Task: couple a 30 W motor to the small strain wave reducer that turns a robot's tool. Heights count from the motor's face.

The motor is 28 mm square, with a 20 mm pilot 2.5 mm high and four holes for M2.5 screws on a 33 mm circle, on its diagonals. The reducer's ring has a 36 mm spigot, 2 mm high, whose end must lie at 4 mm so that the wave generator meets its collar on the shaft. Four M2.5 threads in the ring lie on a 41 mm circle, in line with the motor's sides, and are reached from the motor's side.

The pair slides into a 46 mm bore. The reducer's own flange takes the tool's torque, so this part sees only the motor's, 0.3 N m at peak, and 0.23 kg of motor. Grease must not escape at either face. Quantity: 1,500 a year.

With only 0.3 N m to hold, alignment matters more than strength. Turned 6061-T6 is light, and the two pilots are simple bores: 20 mm for the motor, 36 mm for the reducer.

The spigot's end must lie at 4 mm and the spigot is 2 mm high, so the ring bears at 6 mm; that is the part's thickness. The 36 mm recess is 2.5 mm deep. The spigot therefore never bottoms, and the ring seats on the flat rim. The floor that remains is 3.5 mm, which the M2.5 threads for the motor fill.

The reducer's screws pass through the rim from behind, beside the motor's flat sides. The outside is 45.7 mm, loose in the 46 mm bore, because the reducer does the centring there. Both faces are plain and take liquid gasket to keep the grease in. The motor's four threads run through the floor into the greased recess, so their screws go in with thread sealant; otherwise grease creeps out along them.

CAD program (build123d, mm):

```python
"""J6 adapter."""

import math
from typing import NamedTuple
from build123d import *

WRIST_LENGTH = 70
PITCH = {2.5: 0.45, 3: 0.5, 4: 0.7, 5: 0.8, 6: 1, 8: 1.25}
CLEARANCE = {2.5: 2.9, 3: 3.4, 4: 4.5, 5: 5.5, 6: 6.6, 8: 9, 10: 11}
J6_MOTOR_FACE, J6_ADAPTER, J6_ADAPTER_FLOOR = 33.5, 6, 3.5
J6_SPIGOT_D = 36
J6_SPIGOT = 2
J6_START = J6_MOTOR_FACE + J6_ADAPTER - J6_SPIGOT
FLANGE_THICK = 8


class Motor(NamedTuple):
    watts: int
    square: float
    stator: float
    brake: float
    encoder: float
    pilot: float
    pcd: float
    screw: float
    shaft: float
    shaft_length: float
    shoulder: float  # from the flange to the collar against which the pulley or cam is pushed
    plate: float
    amps: float
    grams: int


class CupUnit(NamedTuple):
    """Cup-type strain wave unit; lengths count from its input face."""
    d: float
    length: float
    pcd: float
    screw: float
    count: int
    out_d: float
    out_pcd: float
    out_screw: float
    floor: float


MOTOR_30 = Motor(30, 28, 40, 16, 12, 20, 33, 2.5, 5, 15, J6_START - J6_MOTOR_FACE, J6_ADAPTER_FLOOR, 0.5, 230)
J6_UNIT = CupUnit(46, WRIST_LENGTH - FLANGE_THICK - J6_START, 41, 2.5, 4, 36, 30, 3, 5)


class Side(NamedTuple):
    """A face to work from: u and v lie in it, up points away from the metal."""
    origin: Vector
    u: Vector
    v: Vector
    up: Vector

    def at(self, u=0, v=0, w=0):
        return self.origin + self.u * u + self.v * v + self.up * w

    def raised(self, w):
        return self._replace(origin=self.at(w=w))

    def place(self, u=0, v=0, w=0):
        return Plane(self.at(u, v, w), x_dir=self.u, z_dir=self.up).location


def at_y(y=0, way=1):
    return Side(Vector(0, y, 0), Vector(1, 0, 0), Vector(0, 0, 1), Vector(0, way, 0))


def at_z(z=0, way=1):
    return Side(Vector(0, 0, z), Vector(1, 0, 0), Vector(0, 1, 0), Vector(0, 0, way))


def polar(r, angle, centre=(0, 0)):
    return centre[0] + r * math.cos(math.radians(angle)), centre[1] + r * math.sin(math.radians(angle))


def ring(pcd, angles, centre=(0, 0), first=0):
    """A bolt circle, by its angles or by their number."""
    return [polar(pcd / 2, a, centre) for a in ([first + 360 * k / angles for k in range(angles)] if isinstance(angles, int) else angles)]


def outline(side, corners, w=0):
    """A closed wire through corners (u, v) or (u, v, radius)."""
    points, bends = [side.at(*c[:2], w) for c in corners], []
    for k, (here, corner) in enumerate(zip(points, corners)):
        r = corner[2] if len(corner) > 2 else 0
        back, on = (points[k - 1] - here).normalized(), (points[(k + 1) % len(points)] - here).normalized()
        half = math.radians(back.get_angle(on)) / 2
        bends.append((here + back * (r / math.tan(half)), here + (back + on).normalized() * (r / math.sin(half) - r), here + on * (r / math.tan(half))) if r else (here,))
    edges = []
    for bend, following in zip(bends, bends[1:] + bends[:1]):
        if len(bend) > 1:
            edges.append(Edge.make_three_point_arc(*bend))
        if (following[0] - bend[-1]).length > 1e-6:
            edges.append(Edge.make_line(bend[-1], following[0]))
    return Wire(edges)


def rod(side, d, w0, w1, centre=(0, 0)):
    return Solid.make_cylinder(d / 2, abs(w1 - w0), Plane(side.at(*centre, min(w0, w1)), x_dir=side.u + side.v * 0.1, z_dir=side.up))


def stepped(steps, way=1, edge=0.3):
    """Half section (r, z) of steps (diameter, from, to), with each outer edge broken; way is -1 in a bore."""
    points = []
    for k, (d, z0, z1) in enumerate(steps):
        r = d / 2
        before, after = (way * (d - steps[j][0]) > 0 if 0 <= j < len(steps) else True for j in (k - 1, k + 1))
        points += [(r - way * edge, z0), (r, z0 + edge)] if before else [(r, z0)]
        points += [(r, z1 - edge), (r - way * edge, z1)] if after else [(r, z1)]
    return points


def turned(outer, inner=()):
    """The section of a turned piece, to revolve about z."""
    return Face(outline(at_y(), [*outer, *(inner[::-1] or [(0, outer[-1][1]), (0, outer[0][1])])]))


class Holes(NamedTuple):
    """Holes from side: drill, flat (a counterbore), ream or tap. above: metal that stands over the side."""
    name: str
    side: Side
    points: list
    d: float
    depth: float
    kind: str = "tap"
    above: float = 0

    def solids(self):
        tap_drill = [rod(self.side, self.d - PITCH[self.d], -self.depth - 2 * PITCH[self.d], -1, p) for p in self.points] if self.kind == "tap" else []
        return [rod(self.side, self.d, -self.depth, self.above, p) for p in self.points] + tap_drill


def removed(cuts):
    return [solid for cut in cuts for solid in cut.solids()]


class Turning(NamedTuple):
    """Outside and bore as half sections about z, what is drilled or milled afterwards, and the grooves."""
    outer: list
    inner: list
    cuts: list = []
    grooves: list = []


J6_MOTOR_ADAPTER = Turning(stepped([(J6_UNIT.d - 0.3, 0, J6_ADAPTER)]), stepped([(MOTOR_30.pilot, 0, J6_ADAPTER_FLOOR), (J6_SPIGOT_D, J6_ADAPTER_FLOOR, J6_ADAPTER)], -1), [
    Holes("reducer screws", at_z(0, -1), ring(J6_UNIT.pcd, J6_UNIT.count), CLEARANCE[J6_UNIT.screw], J6_ADAPTER + 0.5, "drill"),
    Holes("motor screws", at_z(0, -1), ring(MOTOR_30.pcd, 4, first=45), MOTOR_30.screw, J6_ADAPTER_FLOOR + 1)])
turning = J6_MOTOR_ADAPTER

with BuildPart() as part:
    revolve(turned(turning.outer, turning.inner), Axis.Z)
    if turning.cuts:
        add(removed(turning.cuts + turning.grooves), mode=Mode.SUBTRACT)

result = part.part
```
